Two gears of a servo share one fixed axle, and this is it. Height 0 is the upper face of a brass bush in the gear deck. The bush has a 2.0 mm bore, 1.5 mm deep and closed below. A second bush in the lid, with the same bore, spans 9.7 to 11.2 and is closed above.

The axle must stay firmly in the lower bush while the gears are dropped on, and the lid must then slide over its top by hand. Between the bushes run two steel pinions with 2.0 mm bores. One turns at up to 2,720 rpm, the other at 170. They must spin freely.

When the servo stalls, they push sideways with about 250 N, centred 6 mm up. Grease is applied once, for life. 50,000 a year.

Bending sets the material. With 250 N at 6 mm on a 9.7 mm span, the moment is 250 x 6 x 3.7 / 9.7 = 572 N mm, or about 760 MPa in a pin of 1.97 mm. Mild steel would stay bent. Hardened 100Cr6 yields only at more than twice that, and gives the steel pinions a hard surface to run on.

The pin is headed from wire, hardened and ground to two diameters. Most of it is 1.97 mm, for 0.03 mm of running clearance in the gears and an easy slide into the lid. The foot is 2.02 mm, a 0.02 mm press in the lower bush. It is only 1.3 mm long, so it ends 0.2 mm below the bush's face and never touches a gear.

At 12.5 mm long, the pin enters the upper bush by 1.3 mm and stops 0.2 mm short of its closed end. Both ends have a 0.2 mm chamfer.

CAD program (CadQuery, mm):

```python
"""Centre pin, foot down. z = 0 is its lower end, 1.5 mm below the brief's height 0."""

import cadquery as cq

EDGE_R = 0.2
PIN_PRESS = 0.02
GEAR_BORE = 2
PIN_D = 1.97
CENTRE_PIN_L = 12.5
BUSH_L = 1.5
PIN_FOOT_D, PIN_FOOT_L = GEAR_BORE + PIN_PRESS, BUSH_L - EDGE_R

result = (
    cq.Workplane("XY")
    .circle(PIN_D / 2)
    .extrude(CENTRE_PIN_L)
    .union(cq.Workplane("XY").circle(PIN_FOOT_D / 2).extrude(PIN_FOOT_L))
    .faces("<Z or >Z")
    .edges()
    .chamfer(EDGE_R)
)
```
